This part is the right flank of a small tracked robot: it hangs under the deck and holds five free wheels and a drive motor. Datum: inner face x = 0, deck middle y = 0, road wheel axles z = 0.

- Deck underside at z 83, with M3 holes at x -7.8, y ±32 and ±62.
- Wheel axles, each on an M4 screw with a foot 10 across flats: (y, z) = (-110.5, 32), (-59.5, 0), (-5.5, 0), (48.5, 0). A fifth at z 0 adjusts from y 99.5 to 106.5.
- Gearmotor on the inner face at (-30.5, 49.5): boss 7, two M3 screws 17 apart along y.
- Accessory grid centred at (16, 57.3): 6 x 2 M3 holes, pitch 7.8 x 8.
- Worst wheel load: 31 N upward, 28.5 outboard of the inner face.
- Floor at z -28.4; keep 15 clear.
- The track's edge runs at x 11.
- Dry, dusty use; 2,000 a year.

All the wheel loads sit outboard, so the plate works mainly in sideways bending. I make it from 2 mm 5052-H32, laser cut, with two tabs bent inward under the deck. Each tab is 47 mm long and 14 wide and takes two screws.

The load acts 36.3 mm from the tabs' screws. Less the holes, 80 mm of tab carries it, at 31 x 36.3 / (80 x 2² / 6) = 21 MPa. The rear wheel gives most. Its load spreads over some 75 mm of plate and bends it by 31 x 27.5 x 80 / (70,000 x 75 x 2³ / 12) = 0.019 rad, and it twists the narrow tail by another 0.011. Together that is about 1.8 degrees, which I accept to keep the plate light and flat.

The lower edge is at z -10, so 18.4 mm stays clear of the floor. The front narrows to a 7.5 mm radius round the raised axle, enough to seat its foot.

Axle holes are 4.3 mm. The adjustable axle gets a slot 11 mm long, which gives its 4 mm screw the 7 mm of travel. The motor's boss has a 7.3 mm hole. Nine slanted slots also pierce the plate.

CAD program (CadQuery, mm):

```python
"""Right side plate. Inner face on x = 0, road wheel axles on z = 0, tabs toward -x."""

from math import acos, atan2, cos, degrees, dist, radians, sin
import cadquery as cq

SHEET = 2
BEND_R = 2
DECK_RISE = 85  # deck top above the road wheel axles
M3_HOLE = 3.4
M4_HOLE = 4.3
DECK_SCREW_X, DECK_SCREW_Y = 67.7, (32, 62)
PLATE_X = 75.5  # inner face from the robot's middle, as DECK_SCREW_X is
TAB_Y0, TAB_Y1, TAB_W = 23, 70, 14
PLATE_BOTTOM, PLATE_TOP = -10, 78.5
FIRST_WHEEL_Y, WHEEL_STEP = -59.5, 54
IDLER = (-110.5, 32)
SPROCKET = (-30.5, 49.5)
TENSION_SLOT = (103, 11)  # middle, length
NOSE_R, NOSE_ROOT_Z, TAIL_TIP_Y, TAIL_R, TAIL_ROOT_Z, BLEND_R = 7.5, 53.5, 117, 9, 26, 6
LOUVRE_Y, LOUVRE_STEP, LOUVRE_Z, LOUVRE_L, LOUVRE_W, LOUVRE_LEAN = (-75.5, -27, 26.5), 8, 22.7, 15, 2.5, 14
GRID_Y, GRID_Z, GRID_STEP, GRID_ROW, GRID_COUNT, GRID_HOLE = 16, 57.3, 7.8, 8, 6, 3.2
BOSS_D = 7
MOTOR_SCREW_R = 8.5


def polar(r, angle):
    return (r * cos(radians(angle)), r * sin(radians(angle)))


ROAD_WHEELS = [(FIRST_WHEEL_Y + k * WHEEL_STEP, 0) for k in range(3)]
TAB_BEND_Z = DECK_RISE - 2 * SHEET - BEND_R  # where the tabs' bend begins


def tangent_point(point, centre, r, turn):
    """Where a line from the point touches the circle."""
    way = degrees(atan2(point[1] - centre[1], point[0] - centre[0]) + turn * acos(r / dist(point, centre)))
    return (centre[0] + polar(r, way)[0], centre[1] + polar(r, way)[1])


def side_plate():
    """The flat side plate, up to the tabs' bend."""
    chin, brow = (-TAB_Y1 + 2, PLATE_BOTTOM), (-TAB_Y1, NOSE_ROOT_Z + 1.5)
    tail, tail_root = (TAIL_TIP_Y - TAIL_R, PLATE_BOTTOM + TAIL_R + 2), (TAB_Y1, TAIL_ROOT_Z)
    heel = (TAIL_TIP_Y, PLATE_BOTTOM)
    nose_start = tangent_point(chin, IDLER, NOSE_R, -1)
    body = (
        cq.Workplane("YZ")
        .moveTo(*nose_start)
        .lineTo(*chin)
        .lineTo(*heel)
        .lineTo(TAIL_TIP_Y, tail[1])
        .tangentArcPoint(tangent_point(tail_root, tail, TAIL_R, -1), relative=False)
        .lineTo(*tail_root)
        .lineTo(TAB_Y1, TAB_BEND_Z)
        .lineTo(TAB_Y0, TAB_BEND_Z)
        .lineTo(TAB_Y0, PLATE_TOP)
        .lineTo(-TAB_Y0, PLATE_TOP)
        .lineTo(-TAB_Y0, TAB_BEND_Z)
        .lineTo(-TAB_Y1, TAB_BEND_Z)
        .lineTo(*brow)
        .lineTo(*tangent_point(brow, IDLER, NOSE_R, 1))
        .tangentArcPoint(nose_start, relative=False)
        .close()
        .extrude(SHEET)
    )
    for corner, r in ((chin, TAIL_R), (heel, TAIL_R), (tail_root, 2 * BLEND_R), (brow, BLEND_R)):
        body = body.edges(cq.selectors.NearestToPointSelector((SHEET / 2, *corner))).fillet(r)

    axles = cq.Workplane("YZ").pushPoints([IDLER, *ROAD_WHEELS]).circle(M4_HOLE / 2).extrude(SHEET)
    tension_slot = (
        cq.Workplane("YZ").pushPoints([(TENSION_SLOT[0], 0)]).slot2D(TENSION_SLOT[1], M4_HOLE).extrude(SHEET)
    )
    # 25 mm gearmotor face: boss 7, two M3 at 17
    motor = (
        cq.Workplane("YZ", origin=(0, *SPROCKET))
        .circle(BOSS_D / 2 + 0.15)
        .pushPoints([(-MOTOR_SCREW_R, 0), (MOTOR_SCREW_R, 0)])
        .circle(M3_HOLE / 2)
        .extrude(SHEET)
    )
    louvres = (
        cq.Workplane("YZ")
        .pushPoints([(y + k * LOUVRE_STEP, LOUVRE_Z) for y in LOUVRE_Y for k in (-1, 0, 1)])
        .slot2D(LOUVRE_L, LOUVRE_W, 90 + LOUVRE_LEAN)
        .extrude(SHEET)
    )
    grid = (
        cq.Workplane("YZ", origin=(0, GRID_Y, GRID_Z))
        .rarray(GRID_STEP, GRID_ROW, GRID_COUNT, 2)
        .circle(GRID_HOLE / 2)
        .extrude(SHEET)
    )
    return body.cut(axles).cut(tension_slot).cut(motor).cut(louvres).cut(grid)


outer, inner = polar(BEND_R + SHEET, 45), polar(BEND_R, 45)
tab = (
    cq.Workplane("XZ", origin=(0, TAB_Y1, 0))
    .moveTo(SHEET, TAB_BEND_Z)
    .threePointArc((-BEND_R + outer[0], TAB_BEND_Z + outer[1]), (-BEND_R, DECK_RISE - SHEET))
    .lineTo(SHEET - TAB_W, DECK_RISE - SHEET)
    .lineTo(SHEET - TAB_W, DECK_RISE - 2 * SHEET)
    .lineTo(-BEND_R, DECK_RISE - 2 * SHEET)
    .threePointArc((-BEND_R + inner[0], TAB_BEND_Z + inner[1]), (0, TAB_BEND_Z))
    .close()
    .extrude(TAB_Y1 - TAB_Y0)
)
deck_screws = (
    cq.Workplane("XY", origin=(0, 0, DECK_RISE - SHEET))
    .pushPoints([(DECK_SCREW_X - PLATE_X, s * y) for y in DECK_SCREW_Y for s in (-1, 1)])
    .circle(M3_HOLE / 2)
    .extrude(-SHEET)
)

result = side_plate().union(tab).union(tab.mirror("XZ")).cut(deck_screws)
```
